To keep a grill's drop-down fuel door shut, this part engages a window in the door's top flange and lets go when the cook pulls. Datum: the panel's rear face, level with the top of the shut door. The flange is 1 mm thick; its window is 44 mm wide and runs from 13.2 to 20.2 mm behind the face. The door's hinge is 81 mm below the datum and 11 mm behind it, and the cook pulls at the vent knob, 27 mm below the datum. As the door swings, the flange's rear corner rises about 1.2 mm above its shut level. Two 3 mm rivets in the panel are 12 mm each side of the middle and 36 mm up. The pull should stay below 20 N, and the door should be drawn against its stop without rattling. It sits behind the hot front of the firebox. Yearly need: 20,000.

The door needs a light snap with no separate spring or pivot, so one leaf of 301 spring stainless does it all: 0.3 mm thick, 40 mm wide, stamped and bent, with two 3.1 mm rivet holes.

From the rivets the leaf hangs down the panel, then runs back 3 mm above the flange, clear of the rising corner. There it dips at 45° into the window and rises again. After its bend radius the nose reaches about 1 mm below the flange's top. Both flanks slope, so the door lifts the leaf on closing and on opening.

The rear flank would cross the flange's top 0.3 mm behind the window's edge. The leaf therefore stays slightly bent and keeps drawing the door inward.

Lifted straight up, its rate works out near 1.3 N/mm, and the nose must rise about 2 mm to pass the flange's corner, so lifting it takes about 2.6 N. The cook's pull meets more, as it also presses the leaf's upright part against the panel: only the foot of that part then bends, and the rate can rise to about 7 N/mm. The pull is greatest once the door's edge has lifted the nose about 0.7 mm, where its bend slopes at 35°: that takes some 5 N upward and, with friction of 0.2, 5 N forward. The window is 81 mm above the hinge and the knob 54 mm, so the pull is about 8 N.

This is why the nose is so shallow. One 1 mm deeper and 1 mm further forward would have the same rear flank, but the door's edge would lift it about 1.5 mm at the full 45°. That takes some 10 N upward and 16 N forward, a pull of about 24 N, which misses the 20 N limit by about 4 N. Whether the leaf keeps its force when hot is to be tested.

The part in OpenSCAD (millimetres):

```openscad
// Catch. A leaf whose nose drops into the window in the fuel door's top flange.

$fn = 96;

SIDES = [-1, 1];
SHEET = 1.0;
FUEL_H = 93;
FUEL_Z = 823.5;
CATCH_T = 0.3;
CATCH_W = 40;
CATCH_NOSE = 19.5;
CATCH_DIP = 2;
CATCH_RIVET_X = 12;
CATCH_RIVET_Z = 906;
BEND_R = 2;  // inside radius

nose = CATCH_NOSE - SHEET;
level = CATCH_RIVET_Z - FUEL_Z - FUEL_H / 2;

// The corners lie on one face, with the metal to their left.
face = [
    [0, level + 7],
    [0, 3],
    [nose - 3 - CATCH_DIP, 3],
    [nose, -CATCH_DIP],
    [nose + 4 + CATCH_DIP, 4]
];
diagonal = CATCH_T / sqrt(2);
back = [
    [CATCH_T, face[0][1]],
    [CATCH_T, face[1][1] + CATCH_T],
    [face[2][0] + CATCH_T * tan(22.5), face[2][1] + CATCH_T],
    [face[3][0], face[3][1] + 2 * diagonal],
    [face[4][0] - diagonal, face[4][1] + diagonal]
];

inside = BEND_R;
outside = BEND_R + CATCH_T;
face_radii = [0, outside, inside, outside, 0];
back_radii = [0, inside, outside, inside, 0];

function reversed(list) = [for (i = [len(list) - 1 : -1 : 0]) list[i]];
function unit(v) = v / norm(v);

// Points of the arc that rounds corner p, on the way from a to b
function bend(a, p, b, r) =
    let (
        u = unit(a - p),
        v = unit(b - p),
        half = acos(u * v) / 2,
        centre = p + unit(u + v) * r / sin(half),
        start = p + u * r / tan(half) - centre,
        from = atan2(start[1], start[0]),
        sweep = sign(cross(v, u)) * (180 - 2 * half),
        steps = max(1, round($fn * abs(sweep) / 360))
    )
    [for (i = [0 : steps]) centre + r * [cos(from + sweep * i / steps), sin(from + sweep * i / steps)]];

module profile() {
    corners = concat(face, reversed(back));
    radii = concat(face_radii, reversed(back_radii));
    n = len(corners);
    polygon([
        for (i = [0 : n - 1])
            each radii[i] == 0
                ? [corners[i]]
                : bend(corners[i - 1], corners[i], corners[(i + 1) % n], radii[i])
    ]);
}

module rivets() {
    for (s = SIDES)
        translate([s * CATCH_RIVET_X, 0, level])
            rotate([90, 0, 0])
                cylinder(d = 3.1, h = 2, center = true);
}

difference() {
    rotate([90, 0, 90])
        linear_extrude(height = CATCH_W, center = true)
            profile();
    rivets();
}
```
